- Carries the rear of a 0.36 g flapping drone on the bench, and supports a thin return wire.
- Datum: the strut's front end, under the deck. From there it runs rearward, turned 19° inward.
- Deck: 0.16 mm thick, underside 2.2 mm above the bench. Its rear edge crosses the strut's line 2.7 mm from the datum; the rail in front of that edge is 0.72 mm wide.
- A front leg lies against the strut's inner face, with a head 0.3 mm deep under the deck.
- The wire crosses 9.1 mm from the datum, 2.2 to 2.5 mm above the bench, in a drop of glue.
- An end plate at up to 2,000 V moves above the deck's rear rail. Its lowest point is 2.9 mm above the bench. Nothing may flash over to it.
- It must locate itself on the deck by hand, under a microscope.
- 80 a year.

A hook over the rear rail comes within about 0.27 mm of a plate at 2,000 V, and that much air breaks down at about 1.7 kV. The strut must therefore insulate, so I cut it from 0.16 mm glass-epoxy with the laser. The laser leaves char on the cut edges, and char conducts: it must be scrubbed off the hook with alcohol before the strut goes on.

It stands on edge, 0.5 mm deep, which makes it stiff under the weight and gives it a face to glue to the leg. At 13.5 mm it turns down into a rear leg 0.5 mm wide, well past the wire at 9.1 mm. The inner corner has a 0.3 mm radius.

For location, a hook rises behind the deck's edge and reaches 0.75 mm forward over the rail. Its throat is 0.20 mm high for the 0.16 mm deck, and a small chamfer leads it on. The strut slides forward until the hook stops on the edge, and is then glued. The hook's top is at 2.65 mm, under the moving plate.

The model, in build123d:

```python
"""Stand strut. A slender strip on edge under the deck, hooked over the rear rail. The hook lies under a live end plate, so it is an insulator. X runs rearward from the strut's front end, and Y upward from the bench."""

from math import cos, radians, tan
from build123d import *

CUT_TOLERANCE = 0.01  # on each edge of the hook's throat
PLATE_T = 0.16  # strut and deck
GLUE = 0.01  # the least bond line on each face of the deck
MORTISE_W = PLATE_T + 2 * (GLUE + CUT_TOLERANCE)
LEG_H = 2.2
RAIL_Y = -0.25  # the deck's middle, measured rearward from the drone's middle, not up from the bench
RAIL_W = 2.4
LUG_R = 0.3
STAND_TOE = 19  # legs and struts point inward toward the rear
STRUT_Y = -1.6  # the strut's front end, measured as RAIL_Y is
STRUT_H = 0.5
STRUT_L = 13.5  # the strut turns down into a rear leg here
HOOK_U = (RAIL_Y + RAIL_W / 2 - STRUT_Y) / cos(radians(STAND_TOE)) + PLATE_T / 2 * tan(radians(STAND_TOE))  # along the strut to the deck's rear edge
HOOK_L, HOOK_W = 0.75, 0.25  # the hook over the rear rail
TENON_LEAD = 0.08

with BuildPart() as strut:
    with BuildSketch() as outline:
        with Locations((STRUT_L, LEG_H)):
            Rectangle(STRUT_L, STRUT_H, align=Align.MAX)
            Rectangle(STRUT_H, LEG_H, align=Align.MAX)
        fillet(outline.vertices().sort_by_distance((STRUT_L - STRUT_H, LEG_H - STRUT_H, 0))[0], LUG_R)
        with Locations((HOOK_U + HOOK_W, LEG_H + MORTISE_W + HOOK_W)):
            Rectangle(HOOK_W, MORTISE_W + HOOK_W, align=Align.MAX)
            Rectangle(HOOK_L + HOOK_W, HOOK_W, align=Align.MAX)
        chamfer(outline.vertices().sort_by_distance((HOOK_U - HOOK_L, LEG_H + MORTISE_W, 0))[0], TENON_LEAD)
    extrude(amount=PLATE_T)

result = strut.part
```
